- Middle plate of an alignment stage: it slides ±5 mm along x, and carries the slide for y. Datum: exposure axis; z = 0 on the rail blocks below.
- Below: four blocks at x ±48, y ±95, each with M3 threads on 15 x 20 mm, 3.5 deep.
- Above: two rails 12 mm wide and 145 long, along y at x ±95, their middles at y 0. Each has six holes for M3 screws, 25 mm apart.
- It also carries a micrometer holder (28 x 20 mm) at (-150, -128), an anvil (16 x 24 mm) at (123, -130), and a spring abutment at x -72.5 to -47.5, y 130 to 155. The holder has two M4 threads 16 mm apart along x, and the anvil two 12 mm apart along y; the abutment takes two M3 screws 16 mm apart along x. Each pair is centred on its piece.
- A return spring, 6.5 mm across, pushes its left edge with 10 to 20 N at y -40, z 7. The spring's fixed abutment has its face at x -135.
- A lift drive hangs through the middle. It reaches 62 mm from the exposure axis and moves ±5 mm in y against this plate.
- Load: up to 320 N downward.
- Cleanroom; 40 needed yearly.

Two slides at right angles meet in this plate, blocks below and rails on top. I mill it from 6061 on the vacuum plate, 12 mm thick, and anodise it. The block screws are M3 x 10, sunk 5 mm: 7 mm of plate lies under their heads, and 3 mm of thread reaches into the blocks.

The outline follows what stands on it. The main field runs from x -120 to 132 and back to y 155, where the abutment ends. An arm at the front left reaches x -164 for the micrometer holder. Behind that arm the edge stays at x -120, so with 5 mm of travel it keeps 10 mm from the fixed abutment.

The middle hole is 140 mm across. The drive can reach 62 + 5 = 67 mm, so nearly 3 mm remain.

A pocket 7 mm across and 10 mm deep in the left edge guides the return spring; it is drilled in a jig. Holder and anvil are screwed on from below, with the heads sunk.

CAD program (FreeCAD, mm):

```python
"""X plate. It is drawn from the exposure axis and the floor, then moved: the result's origin is the middle of its underside, and the exposure axis lies at x 16, y -6.5."""

import FreeCAD as App
import Part
from FreeCAD import Vector

RIGHT = (1, 0, 0)
UP = (0, 0, 1)
DOWN = (0, 0, -1)


def about(middle, size):
    return middle - size / 2, middle + size / 2


def grid(xs, ys, zs):
    """All points with these coordinates; each is a number or several."""
    xs, ys, zs = (v if isinstance(v, (tuple, list)) else (v,) for v in (xs, ys, zs))
    return [(x, y, z) for x in xs for y in ys for z in zs]


def row(pitch, count, middle=0):
    return [middle + pitch * (k - (count - 1) / 2) for k in range(count)]


class Span:
    """The room that a piece or feature takes: from and to along x, y and z."""

    def __init__(self, x, y, z):
        (self.x0, self.x1), (self.y0, self.y1), (self.z0, self.z1) = x, y, z
        self.xm, self.ym = sum(x) / 2, sum(y) / 2


CLEARANCE = {3: 3.4, 4: 4.5}
COUNTERBORE = {3: 6.5, 4: 8}
RAIL_12 = dict(pitch=25, top=13, holes=(15, 20))
DECK = 885
LIFT_WELL = 145  # room for the lift motor
STAGE_BASE = Span((-168, 168), (-145, 125), (DECK, DECK + 10))
X_PLATE = Span((-164, 132), (-142, 155), (STAGE_BASE.z1 + RAIL_12["top"], STAGE_BASE.z1 + RAIL_12["top"] + 12))
Y_PLATE = Span((-163, 112), (-155, 115), (X_PLATE.z1 + RAIL_12["top"], X_PLATE.z1 + RAIL_12["top"] + 16))
X_PLATE_EDGE = -120
STAGE_RAIL = 145
STAGE_GAUGE = 190
STAGE_BLOCK_PITCH = 96
X_BLOCKS = grid(about(0, STAGE_BLOCK_PITCH), about(0, STAGE_GAUGE), X_PLATE.z1)
SPINDLE_REACH = 37
HOLDER_T = 20
ANVIL_T = 16
HOLDER = (-150, -138 + HOLDER_T / 2)
ANVIL = (STAGE_BASE.x1 - SPINDLE_REACH - ANVIL_T / 2, -130)
RETURN_POCKET = 7
RETURN_HEIGHT = 20
RETURN_GAP = 15
RETURN_DEEP = 20
RETURN_SEAT = 10
RETURN_LENGTH = RETURN_DEEP + RETURN_GAP + RETURN_SEAT
RETURN_SPRING = (X_PLATE_EDGE - RETURN_GAP - RETURN_DEEP, -40, STAGE_BASE.z1 + RETURN_HEIGHT)
SPRING_BLOCK = (-60, Y_PLATE.y1 + RETURN_GAP)
SINK = 5

# Screw positions on the top of the plate
Y_RAIL_SCREWS = grid(about(0, STAGE_GAUGE), row(RAIL_12["pitch"], int((STAGE_RAIL - 12) // RAIL_12["pitch"]) + 1), X_PLATE.z1)
X_BLOCK_SCREWS = [(x + u, y + v, z) for x, y, z in X_BLOCKS
                  for u in about(0, RAIL_12["holes"][0]) for v in about(0, RAIL_12["holes"][1])]
HOLDER_SCREWS = grid(about(HOLDER[0], 16), HOLDER[1], X_PLATE.z1)
ANVIL_SCREWS = grid(ANVIL[0], about(ANVIL[1], 12), X_PLATE.z1)
SPRING_BLOCK_SCREWS = grid(about(SPRING_BLOCK[0], 16), SPRING_BLOCK[1] + 12.5, X_PLATE.z1)


def bore(solid, d, depth, starts, along=DOWN):
    return solid.cut([Part.makeCylinder(d / 2, depth, Vector(*start), Vector(*along)) for start in starts])


def prism(corners, between):
    """An outline of corners (x, y) or (x, y, radius), drawn along z."""
    low, high = between
    points = [Vector(c[0], c[1], low) for c in corners]
    solid = Part.Face(Part.makePolygon(points + points[:1])).extrude(Vector(0, 0, high - low))
    for x, y, radius in (c for c in corners if len(c) > 2):
        middle = Vector(x, y, (low + high) / 2)
        solid = solid.makeFillet(radius, [e for e in solid.Edges if e.CenterOfMass.distanceToPoint(middle) < 0.01])
    return solid


p = X_PLATE
thick = p.z1 - p.z0
plate = prism([(p.x0, p.y0, 2), (p.x1, p.y0), (p.x1, p.y1, 8), (X_PLATE_EDGE, p.y1, 8), (X_PLATE_EDGE, -112, 6), (p.x0, -112, 2)], (p.z0, p.z1))
plate = bore(plate, LIFT_WELL - 5, thick, [(0, 0, p.z1)])
plate = bore(plate, RETURN_POCKET, RETURN_LENGTH, [RETURN_SPRING], RIGHT)

# Rail block screws, with their heads sunk from above
plate = bore(plate, CLEARANCE[3], thick, X_BLOCK_SCREWS)
plate = bore(plate, COUNTERBORE[3], SINK, X_BLOCK_SCREWS)

# Holder and anvil screws, with counterbores that open to the underside
from_below = [(x, y, p.z0) for x, y, z in HOLDER_SCREWS + ANVIL_SCREWS]
plate = bore(plate, CLEARANCE[4], thick, from_below, UP)
plate = bore(plate, COUNTERBORE[4], thick - SINK, from_below, UP)

# Tapped holes
plate = bore(plate, 3, thick, Y_RAIL_SCREWS + SPRING_BLOCK_SCREWS)

result = plate.removeSplitter().translated(Vector(-p.xm, -p.ym, -p.z0))
Part.show(result)
```
